Stacked 44 mm high, these sheets form the stator of a 1 kW servo motor with eight magnet poles and twelve coils, each of 42 turns of 0.95 mm wire round its own tooth; 1.76 million are needed a year. About the motor's axis, the rotor is 79.7 mm across and must run about 0.65 mm clear, the aluminium frame outside has a 122 mm bore and must grip the stack when hot against 14.3 N m, and moulded end caps peg in at radius 56.2 on every tooth with pegs 1.6 mm radially by 4 mm across. A fixture with a 4 mm key turns the stack to its angle as it enters the frame, and at 3000 rpm the field alternates at 200 Hz.

The hard part is to get 42 turns round each tooth and still have a narrow slot mouth for smooth running. The sheet is therefore a chain. Behind eleven of the twelve slots the yoke is sheared up to a hinge 0.75 mm thick, with a 2 mm relief hole beside it. The stack opens for winding and closes again, and the mouth can be 3 mm.

The chain's ends meet in a notch 4 mm wide, which also takes the fixture's key. Shallow notches on the outside, one behind each tooth, keep weld seams below the frame's bore.

M400-50A, 0.5 mm thick, is stamped in a progressive die, which the yearly number pays for easily. The teeth are 10.5 mm wide and the bore is 81 mm. The outside is 122.18 mm, so the frame can be shrunk on with 0.18 mm of interference. Each tooth has a 1.6 x 4 mm hole in its yoke for the end cap's peg.

The part in CadQuery (millimetres):

```python
"""Stator lamination. The yoke is sheared behind each slot, up to a thin hinge: the stack opens into a chain for winding, and is closed and welded after it."""

import cadquery as cq
from math import cos, radians, sin, tan

STATOR_D = 122
TEETH = 12
SHEET_T = 0.5
SHRINK_FIT = 0.18  # 0.155 at least in the H6 bore: the frame grips up to 130 C, and holds over 300 N m at 90 C
FIRST_TOOTH, STATOR_BORE, TOOTH_W, SHOE_R, YOKE_R, SLOT_MOUTH, WELD_NOTCH_D = 15, 81, 10.5, 42.5, 51, 3, 2.4
HINGE_T, HINGE_RELIEF_D, SHEAR_W = 0.75, 2, 0.02
SEAM_ANGLE, SEAM_NOTCH_W, SEAM_NOTCH_R = 90, 4, 58.5  # the chain's ends meet in this notch, which also takes the shrinking fixture's key
PEG_R = 56.2
PEG_T = 1.6
PEG_W = 4


def polar(radius, angle):
    return radius * cos(radians(angle)), radius * sin(radians(angle))


def circle_of(pcd, count, first):
    return [polar(pcd / 2, first + k * 360 / count) for k in range(count)]


PITCH = 360 / TEETH


def slot_edge(radius, gap):
    """How far from a tooth's middle a piece may reach at that radius, if it stays gap short of the slot's middle."""
    return radius * tan(radians(PITCH / 2)) - gap


def on_tooth(u, v):
    """A point u along and v across the tooth beside the slot that lies along +x."""
    c, s = polar(1, -PITCH / 2)
    return u * c - v * s, u * s + v * c


def slot_corners():
    """One slot, lying along +x, open to the bore."""
    mouth = slot_edge(SHOE_R, SLOT_MOUTH / 2 / cos(radians(PITCH / 2)))
    side = [(STATOR_BORE / 2 - 2, -SLOT_MOUTH / 2), on_tooth(SHOE_R, mouth), on_tooth(SHOE_R, TOOTH_W / 2), on_tooth(YOKE_R, TOOTH_W / 2)]
    return [*side, (YOKE_R / cos(radians(PITCH / 2)), 0), *[(x, -y) for x, y in reversed(side)]]


WELD_NOTCHES = circle_of(STATOR_D, TEETH, FIRST_TOOTH)
STACK_R = (STATOR_D + SHRINK_FIT) / 2
HINGE_R = STACK_R - HINGE_T - HINGE_RELIEF_D / 2
HINGE_RELIEFS = circle_of(2 * HINGE_R, TEETH, SEAM_ANGLE)[1:]
SEAM_NOTCH_END = STATOR_D / 2 + 0.6

slot = cq.Workplane("XY").polyline(slot_corners()).close().extrude(SHEET_T).val()
slots = cq.Workplane("XY").polarArray(0, SEAM_ANGLE, 360, TEETH).eachpoint(lambda loc: slot.moved(loc))
seam_notch = (
    cq.Workplane("XY")
    .center(*polar((SEAM_NOTCH_R + SEAM_NOTCH_END) / 2, SEAM_ANGLE))
    .transformed(rotate=(0, 0, SEAM_ANGLE))
    .rect(SEAM_NOTCH_END - SEAM_NOTCH_R, SEAM_NOTCH_W)
    .extrude(SHEET_T)
)

sheet = (
    cq.Workplane("XY")
    .circle(STACK_R)
    .circle(STATOR_BORE / 2)
    .extrude(SHEET_T)
    .cut(slots)
    .polarArray((YOKE_R + HINGE_R) / 2, SEAM_ANGLE, 360, TEETH)
    .rect(HINGE_R - YOKE_R, SHEAR_W)
    .cutBlind(SHEET_T)
    .pushPoints(HINGE_RELIEFS)
    .circle(HINGE_RELIEF_D / 2)
    .cutBlind(SHEET_T)
    .cut(seam_notch)
    .pushPoints(WELD_NOTCHES)
    .circle(WELD_NOTCH_D / 2)
    .cutBlind(SHEET_T)
    .polarArray(PEG_R, FIRST_TOOTH, 360, TEETH)
    .rect(PEG_T, PEG_W)
    .cutBlind(SHEET_T)
)

result = sheet
```
